Design the mount that guides, connects and latches a drone's lift-out battery. 200 are needed a year.

- Datum: top of a 2 mm plate; x runs outward from the aircraft's centre. The plate ends at x = 197. On its edge stands a 2 mm shell, with an opening for the mount 28 mm wide and up to z = 58.
- Plate holes for M4: x = 170 and 186, y = ±19.5.
- The battery is 106 mm wide, stands on a deck at z = −137 and lifts straight up. Its T-slot has a mouth 28 mm wide at x = 200 and a head 52 mm wide from x = 204.5 to 222. The roof is at z = 59, and the slot widens downward by 0.6° a side. Its lips fade out between z = −42 and −62.
- A lug on its back, at y = −39, reaches x = 199 with its ledge at z = −32.
- Socket at x = 213: body 13 × 30 × 18 mm, flange 50 mm long with its underside 5 mm below the socket's face, screws at y = ±20. Its leads run inward.
- Load: twice the battery's 33 N, any way. Gloved hands, no tools, rain.

Rail, socket seat, cable way and spring latch all meet here, so I print them as one piece in PA12, which also bends well enough for the latch.

The T-rail follows the slot's taper with 0.4 mm of play, so the fit loosens as the battery rises. Its top is at z = 57.5, 1.5 mm under the slot's roof: the battery's weight rests on the deck, not on the connector. The socket sinks into the top, and a 20 × 26 mm tunnel leads its wires inward. A 4 mm foot takes the four screws.

The latch is a tongue 2.8 mm thick and 40 mm high. Its barb overlaps the lug by 2 mm, 47 mm from the root. Passing it strains the nylon by 3 × 2.8 × 2 / (2 × 47²) = 0.4%. The barb's sloped top lets the battery click in, and its flat underside holds it. The tongue runs on past the barb as a push tab for a glove.

The part in CadQuery (millimetres):

```python
"""Pack dock. A T-rail with the taper of the pack's slot, the socket in its top and the latch behind it. z = 0 is the plate's top; SLOT_TOP, SLOT_RAMP and LATCH_Z count from the deck"""

import math
import cadquery as cq

CLEAR = {2.5: 2.9, 3: 3.4, 4: 4.5, 5: 5.5}
PILOT = 2.3  # for a 2.9 thread-forming screw
ARM_Z = 460
HOOP_D = 18
HOOP_Z = 288
DECK_T = 3
DECK_Z = HOOP_Z + HOOP_D / 2
DECK_TOP = DECK_Z + DECK_T
SPAR_D = 40
SPAR_CLAMP = dict(bore=SPAR_D, high=23, wide=12, span=51)
FLOOR_W = -SPAR_CLAMP["high"]
FLOOR_Z = ARM_Z + FLOOR_W
PACK_IN = 200
PACK_DRAFT = 0.6
SLOT_MOUTH, SLOT_HALF, SLOT_LIP, SLOT_END, SLOT_TOP, SLOT_PLAY = 14, 26, 4.5, 222, 196, 0.4  # T-slot that runs on the dock
SLOT_RAMP = (75, 95)  # between these heights its lips grow from nothing
PLUG = (13, 30, 18)
PLUG_X = 213
PLUG_SCREWS = 20
SOCKET_SUNK = 5
PLUG_GAP = 1.5  # over the socket, so that the pack still stands on the deck if that lies up to 1.5 low
DOCK_FROM, DOCK_FOOT, DOCK_SCREWS, DOCK_SCREW_Y, DOCK_TUNNEL = 164, (25, 4), (170, 186), 19.5, (10, 6, 32)  # tunnel: half width, floor, roof
LATCH_Z, LATCH_T, LATCH_H, LATCH_GAP, LATCH_ROOT, LATCH_END = 106, 2.8, 40, 1.5, 8, -68  # a tongue behind the pack, pushed at its end to let go
LATCH_BARB = (-39, 10, 1, 7)
TAPPING = (2.9, 9.5)
SIDES = (1, -1)


def both_sides(points):
    """A closed outline from its half at +y."""
    return [(x, -y) for x, y in points] + points[::-1]


DOCK_H = DECK_TOP + SLOT_TOP - PLUG_GAP - FLOOR_Z
DOCK_DECK = DECK_TOP - FLOOR_Z  # the deck, seen from a dock

neck, head, (way, floor, roof) = SLOT_MOUTH - SLOT_PLAY, SLOT_HALF - SLOT_PLAY, DOCK_TUNNEL
foot, front, lip, latch = DOCK_DECK + SLOT_RAMP[0] + 10, PACK_IN - LATCH_GAP, PACK_IN + SLOT_LIP + SLOT_PLAY, DOCK_DECK + LATCH_Z
place, wide, reach, high = LATCH_BARB


def rail(grow):
    """The outline of the T-rail where its head has grown by this much."""
    return both_sides([(PACK_IN, neck), (lip - grow, neck), (lip - grow, head + grow), (SLOT_END - SLOT_PLAY + grow, head + grow)])


dock = (
    cq.Workplane("XY", origin=(0, 0, foot))
    .polyline(rail((DOCK_H - foot) * math.tan(math.radians(PACK_DRAFT))))
    .close()
    .workplane(offset=DOCK_H - foot)
    .polyline(rail(0))
    .close()
    .loft(ruled=True)
    .faces(">Z")
    .edges()
    .chamfer(1)
)

web = (
    cq.Workplane("XZ")
    .polyline([(DOCK_FROM, 0), (PACK_IN, 0), (PACK_IN, DOCK_H - 10), (PACK_IN - 14, DOCK_H - 10), (DOCK_FROM, DOCK_FOOT[1])])
    .close()
    .extrude(neck, both=True)
)
flange = cq.Workplane("XY", origin=(DOCK_FROM, 0, 0)).box(
    PACK_IN - 8 - DOCK_FROM, 2 * DOCK_FOOT[0], DOCK_FOOT[1], centered=(False, True, False)
)
screws = (
    cq.Workplane("XY")
    .pushPoints([(x, side * DOCK_SCREW_Y) for x in DOCK_SCREWS for side in SIDES])
    .circle(CLEAR[4] / 2)
    .extrude(DOCK_FOOT[1])
)
dock = dock.union(web).union(flange).cut(screws)

relief = cq.Workplane("XY", origin=(PACK_IN, LATCH_ROOT - (2 * neck + 1), latch + high / 2)).box(
    2 * reach, 2 * neck + 1, LATCH_H + 2 * LATCH_GAP, centered=(False, False, True)
)
tongue = (
    cq.Workplane("XY", origin=(0, 0, latch + high / 2))
    .polyline([(front - LATCH_T, neck), (front - LATCH_T, LATCH_END), (front, LATCH_END), (front, LATCH_ROOT), (PACK_IN, LATCH_ROOT), (PACK_IN, neck)])
    .close()
    .extrude(LATCH_H / 2, both=True)
    .edges("|Z and <Y")
    .fillet(1)
)
barb = (
    cq.Workplane("XZ", origin=(0, place, 0))
    .polyline([(front, latch), (PACK_IN + reach, latch), (PACK_IN + reach, latch + 1), (front, latch + high)])
    .close()
    .extrude(wide / 2, both=True)
)
dock = dock.cut(relief).union(tongue).union(barb)

tunnel = cq.Workplane("XY", origin=(PLUG_X + PLUG[0] / 2 - (SLOT_END - DOCK_FROM), 0, floor)).box(
    SLOT_END - DOCK_FROM, 2 * way, roof - floor, centered=(False, True, False)
)
top = cq.Workplane("XY", origin=(PLUG_X, 0, DOCK_H))
hollow = cq.Workplane("XY", origin=(PLUG_X, 0, foot)).rect(PLUG[0] + 1, 2 * (head - 1.5)).extrude(floor - 2 - foot)
pilots = (
    cq.Workplane("XY", origin=(PLUG_X, 0, DOCK_H - SOCKET_SUNK))
    .pushPoints([(0, side * PLUG_SCREWS) for side in SIDES])
    .circle(PILOT / 2)
    .extrude(-TAPPING[1])
)
dock = (
    dock.cut(tunnel)
    .cut(top.rect(PLUG[0] + 0.3, PLUG[1] + 0.3).extrude(-PLUG[2], combine=False))
    .cut(top.rect(PLUG[0] + 0.3, 3 * SLOT_HALF).extrude(-SOCKET_SUNK, combine=False))
    .cut(top.rect(PLUG[0], 2 * way + 4).extrude(floor - DOCK_H, combine=False))
    .cut(hollow)
    .cut(pilots)
)

result = dock
```
